A servo motor turns a robot's base joint through one pair of spur gears and a cycloidal reducer, whose input is the large gear. This is the small gear, on the motor's shaft.

Distances are from the motor's face:
- Shaft: 19 mm in diameter, with a shoulder at 5 mm and its end at 35 mm. It has a 6 mm wide key, 20 mm long, which needs 2.8 mm of depth in the hub.
- A washer on the shaft's end clamps the gear against the shoulder.
- Mating gear: 96 teeth, module 1.5, 20°, with its axis 91.5 mm away and its teeth between 23 and 37 mm. Its teeth are 0.1 mm thin; the mesh needs 0.2 mm of play.
- Motor and gear are lowered together through a 48 mm hole, straight into mesh.
- 7.2 N·m peak, both ways, at 3,000 rpm, in grease.
- 200 a year.

The centre distance leaves 2 × 91.5 / 1.5 − 96 = 26 teeth. Over the tips that is 42 mm, so the gear passes the 48 mm hole with 3 mm all round. The tips have a 0.6 mm chamfer at the end that enters the mesh first.

The teeth are 14 mm wide, like their mates. A 32 mm hub carries them out from the shaft's shoulder. The whole piece is 32 mm long and ends 2 mm beyond the shaft, so the washer presses on the gear and not on the shaft.

At 7.2 N·m the teeth push with 370 N, which bends them to about 50 MPa. Wear at 3,000 rpm matters more, so I use 16MnCr5, which takes a hard case over a tough core. The blank is turned, hobbed, broached, hardened and ground. The keyway runs right through, as broaching needs, and leaves over 3 mm of hub outside it. The teeth are 0.1 mm thin, which makes up the play.

The part in FreeCAD (millimetres):

```python
"""Pinion of the base joint, J1. Keyed to the motor, it turns the reducer's centre gear.
z = 0 is its toothed end, 37 mm from the motor's face, and z points to the motor."""

import math
import FreeCAD as App
import Part
from FreeCAD import Vector

LEAD = 0.6  # lead-in chamfer
GEAR_MODULE = 1.5
PINION_TEETH = 26
GEAR_WIDTH = 14
BACKLASH = 0.1
PINION_LENGTH, PINION_HUB = 32, 32
MOTOR_SHAFT = 19
KEY = (6, 20, 3.5, 2.8)  # DIN 6885 on the 19 mm shafts: width, length, depth in the shaft, depth in the hub


def polar(radius, angle):
    return Vector(radius * math.cos(math.radians(angle)), radius * math.sin(math.radians(angle)), 0)


def flank(module, teeth, backlash, radii):
    """Half the angle that a 20 degree involute tooth takes up at each radius."""
    pitch = module * teeth / 2

    def involute(radius):
        angle = math.acos(min(1, pitch * math.cos(math.radians(20)) / radius))
        return math.tan(angle) - angle
    return [math.degrees((math.pi * module / 2 - backlash) / (2 * pitch) + involute(pitch) - involute(r)) for r in radii]


def spur(teeth):
    """The outline of a J1 gear, with a tooth on +x."""
    pitch = GEAR_MODULE * teeth / 2
    radii = [pitch + k * GEAR_MODULE for k in (-0.8, 0.1, 1)]
    root, halves, step, edges = pitch - 1.25 * GEAR_MODULE, flank(GEAR_MODULE, teeth, BACKLASH, radii), 360 / teeth, []
    foot = halves[0] + 0.07 * step
    for k in range(teeth):
        rise, fall = ([polar(r, k * step + side * half) for r, half in zip(radii, halves)] for side in (-1, 1))
        start, end, following = polar(root, k * step - foot), polar(root, k * step + foot), polar(root, (k + 1) * step - foot)
        edges += [Part.LineSegment(start, rise[0]).toShape(), Part.Arc(*rise).toShape(),
                  Part.LineSegment(rise[-1], fall[-1]).toShape(), Part.Arc(*fall[::-1]).toShape(),
                  Part.LineSegment(fall[0], end).toShape(), Part.LineSegment(end, following).toShape()]
    return Part.Face(Part.Wire(edges))


Z = Vector(0, 0, 1)

# Teeth, with a chamfer at both ends; the cones' seams lie in the tooth gap on +y
rim = GEAR_MODULE * (PINION_TEETH + 2) / 2 - LEAD
pinion = spur(PINION_TEETH).extrude(Vector(0, 0, GEAR_WIDTH))
for cone in (Part.makeCone(rim, rim + GEAR_WIDTH, GEAR_WIDTH), Part.makeCone(rim + GEAR_WIDTH, rim, GEAR_WIDTH)):
    pinion = pinion.common(cone.rotated(Vector(), Z, 90))

# Hub
hub = PINION_HUB / 2
pinion = pinion.multiFuse([
    Part.makeCylinder(hub, PINION_LENGTH - LEAD - GEAR_WIDTH, Vector(0, 0, GEAR_WIDTH)),
    Part.makeCone(hub, hub - LEAD, LEAD, Vector(0, 0, PINION_LENGTH - LEAD)),
]).removeSplitter()

# Bore, chamfered at both ends
bore = MOTOR_SHAFT / 2
pinion = pinion.cut(Part.makeCylinder(bore, PINION_LENGTH))
pinion = pinion.cut(Part.makeCone(bore + LEAD, bore, LEAD))
pinion = pinion.cut(Part.makeCone(bore, bore + LEAD, LEAD, Vector(0, 0, PINION_LENGTH - LEAD)))

# Keyway
pinion = pinion.cut(Part.makeBox(bore + KEY[3], KEY[0], PINION_LENGTH, Vector(0, -KEY[0] / 2, 0)))

result = pinion.removeSplitter()
Part.show(result)
```
